This closes the back of a small camera-mount drive, over its round driver board. Heights are from the rim that it sits on; angles are from the side where the cable plugs go in.

- Rim: 30 mm across. Two pilot holes for 2.2 mm tapping screws lie at radius 12.3, at 135° and 315°.
- The board is 26.8 mm across. Its top is 4.5 mm below the rim, and it lies loose on a ledge, so the cap has to keep it down.
- Sockets rise to 0.2 mm below the rim: two on the 0° and 180° sides, up to 2.8 mm off that line, and one between 95° and 130°.
- There is a notch in the board near 54°.
- It is opened whenever the cable is changed.
- Dry outdoor use, no load but handling. 200 a year.

Nothing loads this lid, so it is a 1.5 mm disc, 30 mm across like the rim, with a 0.5 mm chamfer round its top edge. Its underside stays flat, since the sockets leave only 0.2 mm.

The board is held by two feet on the cap itself, 2.4 mm thick and 4.9 mm long. They stand at radius 12, at 30° and 210°, where the board's edge is free of sockets, notch and screws. Being opposite each other they bear on it evenly, and the board needs no screws of its own. The gap over the board is 4.5 mm. Feet of just that length would only touch it, and a print that comes out 0.2 mm short would leave the board loose by as much. So they are 0.4 mm longer than the gap, and even such a short print is 0.2 mm over; the screws bend the thin disc a little, and that presses the board down.

Two 2.4 mm holes pass the tapping screws. Disc and feet come out in one piece when printed in PA12, which needs no mould and doesn't short the board that it touches.

CAD program (OpenSCAD, mm):

```openscad
// Drive cap. Its feet hold the driver board down. The rim that it sits on is at z = 47.5, and the plugs go in from +x.

$fn = 96;

CLEAR_2 = 2.4;  // clearance hole
CAP_D = 30;
CAP_Z = 47.5;
CAP_END = 49;
CAP_CHAMFER = 0.5;
DRIVER_Z = 42;
DRIVER_T = 1;
CAP_SCREWS_R = 12.3;
CAP_FEET_R = 12;
FOOT_R = 1.2;
FEET_OVER = 0.4;  // the feet are longer than the gap over the board, so that the bent disc presses it down
eps = 0.01;

module disc() {
    rotate_extrude()
        polygon([
            [0, CAP_Z],
            [CAP_D / 2, CAP_Z],
            [CAP_D / 2, CAP_END - CAP_CHAMFER],
            [CAP_D / 2 - CAP_CHAMFER, CAP_END],
            [0, CAP_END]
        ]);
}

module feet() {
    foot_end = DRIVER_Z + DRIVER_T - FEET_OVER;
    for (a = [30, 210])
        rotate([0, 0, a])
            translate([CAP_FEET_R, 0, foot_end])
                cylinder(r = FOOT_R, h = CAP_Z - foot_end + eps);
}

module screw_holes() {
    for (a = [135, 315])
        rotate([0, 0, a])
            translate([CAP_SCREWS_R, 0, CAP_Z - eps])
                cylinder(d = CLEAR_2, h = CAP_END - CAP_Z + 2 * eps);
}

difference() {
    union() {
        disc();
        feet();
    }
    screw_holes();
}
```
